A cargo platform has a 2.5 mm steel sheet on cross ribs, and the sheet needs support between them. Design the member that runs from rib to rib.

The ribs are 30 mm square tubes with facing sides 462.5 mm apart. Their tops lie in one plane and carry the sheet; take that plane as the datum. The scissor folds up close under the ribs, so nothing may hang more than 30 mm below the datum.

The worst case is a crate standing on one foot, with half of the 300 kg payload at mid-span: 1.5 kN. Loads are dropped and dragged over the sheet, and the platform is washed down. Every kilogram here is lifted each time. Each platform has six, which makes 1,200 a year.

The depth allowed is the ribs' own 30 mm, so I use all of it: 30 × 30 × 2 mm square tube in S235, cut square to 462.5 mm. Its top is flush with the ribs and is welded to the sheet, and its underside stays level with theirs.

Treated as simply supported, it bends with 1.5 kN × 462.5 mm / 4 = 173 N m. The section modulus is about 1,900 mm³, so the stress is about 90 MPa. The welded ends and the sheet reduce that further. A thicker wall would only add weight to the lift.

Both ends butt against the ribs' sides, which closes the tube once it is welded round. The ribs' corners are rounded to 3 mm like this tube's, so only the middle 24 mm of each side is flat. Along the top and bottom walls the weld fills the groove at the rounded corner, and is ground flush there for the sheet above and the 30 mm limit below. It needs no holes and no mitres: two saw cuts and deburring.

CAD program (FreeCAD, mm):

```python
"""Deck stringer. It lies along x with its middle at the origin; the ribs' top plane, the datum, is z = 15."""

import math
import FreeCAD as App
import Part
from FreeCAD import Vector

DECK_TUBE = (30, 30, 2)
CORNER = 1.5  # a tube's outside corner radius, in walls
FRAME_L = 2000
RIB_PITCH = (FRAME_L - DECK_TUBE[0]) / 4


def rounded_rectangle(w, h, radius):
    """A face on the YZ plane, centred on the origin."""
    arcs = []
    for i, (y, z) in enumerate(((1, 1), (-1, 1), (-1, -1), (1, -1))):
        centre = Vector(0, y * (w / 2 - radius), z * (h / 2 - radius))
        angles = [math.radians(90 * i + a) for a in (0, 45, 90)]
        arcs.append([centre + Vector(0, radius * math.cos(a), radius * math.sin(a)) for a in angles])
    edges = []
    for i, arc in enumerate(arcs):
        edges.append(Part.Arc(*arc).toShape())
        edges.append(Part.LineSegment(arc[2], arcs[(i + 1) % 4][0]).toShape())
    return Part.Face(Part.Wire(edges))


def tube_section(section):
    """A square or flat tube, seen along x."""
    w, h, wall = section
    outside = rounded_rectangle(w, h, CORNER * wall)
    inside = rounded_rectangle(w - 2 * wall, h - 2 * wall, (CORNER - 1) * wall)
    return outside.cut(inside).Faces[0]


section = DECK_TUBE
length = RIB_PITCH - DECK_TUBE[0]

profile = tube_section(section).translated(Vector(-length / 2, 0, 0))
tube = profile.extrude(Vector(length, 0, 0))

result = tube
Part.show(result)
```
